A turntable for engines runs on a slewing ring above a flat pallet. Something must raise that ring to the right height and carry its load down.

Measured from the pallet's top and the ring's axis:

- The table's underside must lie 66 mm up; the slewing ring is 41 mm high.
- The ring's inner part stands still: 144 mm bore, 197 mm outside. Eight M8 screws on a 166 mm circle pass down through it into the pallet.
- Its outer part turns, is 250 mm across, and starts 6 mm above the inner part's foot.
- Load: 4 kN down and a tilting moment of 600 N m.
- 240 a year.

66 less 41 leaves 25 mm to fill. That is a plate thickness, so the piece is a plain ring cut from 25 mm mild steel S235 by laser, not a welded tube with two flanges.

The outside is 197 mm, the same as the standing part of the slewing ring. It supports that part right to its edge and never lies under the turning one. The bore is 136 mm, a little smaller than the ring's, so the inner edge is supported too.

Eight 9 mm holes, drilled in a jig, let the long screws clamp ring, column and pallet together. The tilting moment pulls on the worst screw with 4 × 600 / (8 × 0.166) = 1.8 kN, which is light for M8, so the column needs no threads or welds of its own.

The part in CadQuery (millimetres):

```python
"""Table column."""

import cadquery as cq

CLEAR = {3: 3.4, 4: 4.5, 5: 5.5, 6: 6.6, 8: 9, 10: 11}  # ISO 273 clearance holes
COLUMN_T = 25
RING_BORE = 144
RING_TRACK = 197
RING_INNER = 166

column = (
    cq.Workplane("XY")
    .circle(RING_TRACK / 2)
    .circle((RING_BORE - 8) / 2)
    .extrude(COLUMN_T)
    .faces(">Z")
    .workplane(origin=(0, 0, COLUMN_T))
    .polarArray(RING_INNER / 2, 0, 360, 8)
    .hole(CLEAR[8])
)

result = column
```
